This tube is the body of a water-quality probe on a survey boat. It slides in a clamp, sensors down, and 150 are built a year.

Heights are from the joint with the sensor head.
- Outside diameter 76 mm, smooth, for the clamp.
- The head's spigot is 73.2 mm across and 22 mm long, with an O-ring 70 x 2 mm between 14.5 and 17.2 mm; its first 10 mm are 74 mm across. Its electronics, 44 mm across, reach 170 mm up.
- Three M4 set screws in the head, 6 mm up and 120 degrees apart, lock it. They must lie flush.
- A cap with a spigot 73.2 mm across and 5 mm long is welded on top.
- With the probe raised, the clamp's top is at 248 mm. The probe must drop at least 100 mm before its cap lands there.
- About 38 N of drag on the lowered end; salt water.

Salt water, a weld and a sliding clamp point to stainless steel 316. I start from stock tube, 76 x 1.5 mm, and turn only its ends; it is passivated after welding. The drag causes about 2 MPa at the clamp, so the stock wall is ample.

The length is 359 mm, which gives 111 mm of drop. Both ends are bored to 73.4 mm, 23 mm deep below and 7 mm above, because raw tube, 73 mm inside, admits neither spigot and isn't round enough for a seal. That bore squeezes the O-ring by 15 %.

The screw holes would cut the O-ring as it goes in. So the first 10 mm are opened to 74.2 mm, just wider than the ring, and a short taper then leads it into the sealing bore. The three holes are 4.2 mm: the set screws stand in them as pins and pass the clamp flush.

The part in build123d (millimetres):

```python
"""Probe tube."""

import math
from build123d import *

PROBE_D = 76
PROBE_Z = (87, 446)
PROBE_TUBE = 1.5
PROBE_WALL = 1.3
PROBE_SEATS = (23, 7)
PROBE_MOUTH = 74.2
PROBE_RELIEF = 10
PROBE_SCREW_Z = 6


def tan(angle):
    return math.tan(math.radians(angle))


def cos(angle):
    return math.cos(math.radians(angle))


def sin(angle):
    return math.sin(math.radians(angle))


def rounded(points, inset=0.0):
    """A face through corners (u, v) or (u, v, radius), set in by inset."""
    corners = [Vector(*p[:2]) for p in points]
    turn = math.copysign(1, sum(a.cross(b).Z for a, b in zip(corners, corners[1:] + corners[:1])))
    spans = []
    for k, (corner, point) in enumerate(zip(corners, points)):
        a, b = (corner - corners[k - 1]).normalized(), (corners[(k + 1) % len(corners)] - corner).normalized()
        corner += Vector(-a.Y - b.Y, a.X + b.X) * (turn * inset / (1 + a.dot(b)))
        radius = max(point[2] - inset * turn * math.copysign(1, a.cross(b).Z), 0) if len(point) > 2 else 0
        leg = radius * abs(a.cross(b).Z) / (1 + a.dot(b))
        spans.append((corner - a * leg, a, corner + b * leg))
    edges = []
    for k, (start, way, end) in enumerate(spans):
        edges += [Edge.make_line(spans[k - 1][2], start)] if (start - spans[k - 1][2]).length > 1e-6 else []
        edges += [Edge.make_tangent_arc(start, way, end)] if (end - start).length > 1e-6 else []
    face = Face(Wire(edges))
    return face if face.normal_at().Z > 0 else -face


def section(*points):
    """A half section through corners (r, z) or (r, z, radius), to be revolved about z."""
    return Plane.XZ * rounded(list(points))


def frame(origin, z, x=None):
    """The place at origin whose z points along z."""
    return Location(Plane(origin, x_dir=x, z_dir=z))


def radial(radius, angle, z):
    """A place on a cylinder, with z pointing out of it."""
    return frame((radius * cos(angle), radius * sin(angle), z), (cos(angle), sin(angle), 0), (0, 0, 1))


def hole(place, d, depth, sink=0):
    """A drilled hole that enters at the place and runs down its z."""
    return {"place": place, "d": d, "depth": depth, "sink": sink, "tap": 0}


def drilled(holes):
    """What the drill, tap and countersink take out for these holes."""
    out = []
    for h in holes:
        r, mouth = h["d"] / 2, max(h["d"], h["tap"], h["sink"]) / 2
        steps = [(r, r - mouth)] if h["sink"] else [(mouth, -h["tap_depth"]), (r, -h["tap_depth"])] if h["tap"] else []
        shape = section((0, 0.6), (mouth, 0.6), *[(mouth, 0)] * bool(h["sink"]), *steps, (r, -h["depth"]), (0, -h["depth"] - r / tan(59)))
        out.append(h["place"] * Solid.revolve(shape, 360, Axis.Z))
    return out


PROBE_L, PROBE_BORE = PROBE_Z[1] - PROBE_Z[0], PROBE_D - 2 * PROBE_WALL
PROBE_HOLES = [hole(radial(PROBE_D / 2, a, PROBE_SCREW_Z), 4.2, PROBE_WALL + 1) for a in (0, 120, 240)]  # for set screws that stand in them as pins, flush, so as to pass the clamp
PROBE_BORES = [(PROBE_MOUTH / 2, 0), (PROBE_MOUTH / 2, PROBE_RELIEF), (PROBE_BORE / 2, PROBE_RELIEF + 2), (PROBE_BORE / 2, PROBE_SEATS[0]), (PROBE_D / 2 - PROBE_TUBE, PROBE_SEATS[0] + 0.5),
               (PROBE_D / 2 - PROBE_TUBE, PROBE_L - PROBE_SEATS[1] - 0.5), (PROBE_BORE / 2, PROBE_L - PROBE_SEATS[1]), (PROBE_BORE / 2, PROBE_L)]

with BuildPart() as tube:
    revolve(section((PROBE_D / 2, PROBE_L), (PROBE_D / 2, 0), *PROBE_BORES), Axis.Z)
    add(drilled(PROBE_HOLES), mode=Mode.SUBTRACT)

result = tube.part
```
